At the rear of a guided vehicle, two casters share the load by hanging on one arm that tilts about a lengthwise pin. Design that arm.

Heights are from the floor, widths from the vehicle's centreline.
- Pivot: a steel boss, 40 mm in diameter and 50 mm long, at 115 mm height on the centreline, fixed permanently in the arm.
- Casters: each screws to a 10 mm steel pad, 110 mm wide, centred 200 mm out, with its top at 140 mm. The pads stay fixed under the arm.
- Stops: rubber buffers 25 mm across, centred 92 mm out, tops at 80 mm. They must end the tilt at about 2.7° each way.
- Cables cross 200 mm above the floor, and the body's sides are 298 mm out. The arm must clear both at full tilt.
- Each caster pushes up with 500 N, up to 35 mm ahead of or behind the arm as it swivels.

One per vehicle, 60 a year.

A single upright plate does this job: 10 mm S235, laser cut, with boss and pads welded on.

The buffers fix the underside. It is flat for 105 mm to each side at 85 mm height, 5 mm above them, so their outer edges at 104.5 mm stop the tilt at 2.7°. Beyond that, the edge rises to 140 mm, where the pads sit.

The top runs level at 185 mm out to 170 mm each side, then slopes down to the tips at 245 mm. At full tilt it rises 8 mm, to 193 mm, which clears the cables.

At the pivot, the casters bend the plate with 500 x 200 = 100 N m. With the 40.3 mm hole taken off and the boss ignored, that is 12 MPa. A swivelled caster twists it with 500 x 35 = 17.5 N m, about 14 MPa in the 45 mm deep section beside the pad. The plate is therefore stiff rather than highly stressed.

The part in build123d (millimetres):

```python
"""Caster beam."""

from build123d import *

PIVOT_Z = 115
ARM_Y = 200
ARM_T = 10
PAD_L = 210
BOSS_D = 40
CASTER_H = 130
CASTER_PAD = (90, 110)
ARM_BELLY = 85
ARM_FOOT = CASTER_H + ARM_T
BEAM_TOP = 185
CUT = Mode.SUBTRACT

heel, toe = ARM_Y - CASTER_PAD[1] / 2 - 10, ARM_Y + CASTER_PAD[1] / 2 - 10
with BuildPart() as beam:
    with BuildSketch(Plane.YZ):
        half = [(PAD_L / 2, ARM_BELLY), (heel, ARM_FOOT), (toe, ARM_FOOT), (toe, ARM_FOOT + 12), (ARM_Y - 30, BEAM_TOP)]
        Polygon(*half, *[(-y, z) for y, z in half[::-1]], align=None)
        with Locations((0, PIVOT_Z)):
            Circle(BOSS_D / 2 + 0.15, mode=CUT)
    extrude(amount=ARM_T / 2, both=True)

result = beam.part
```
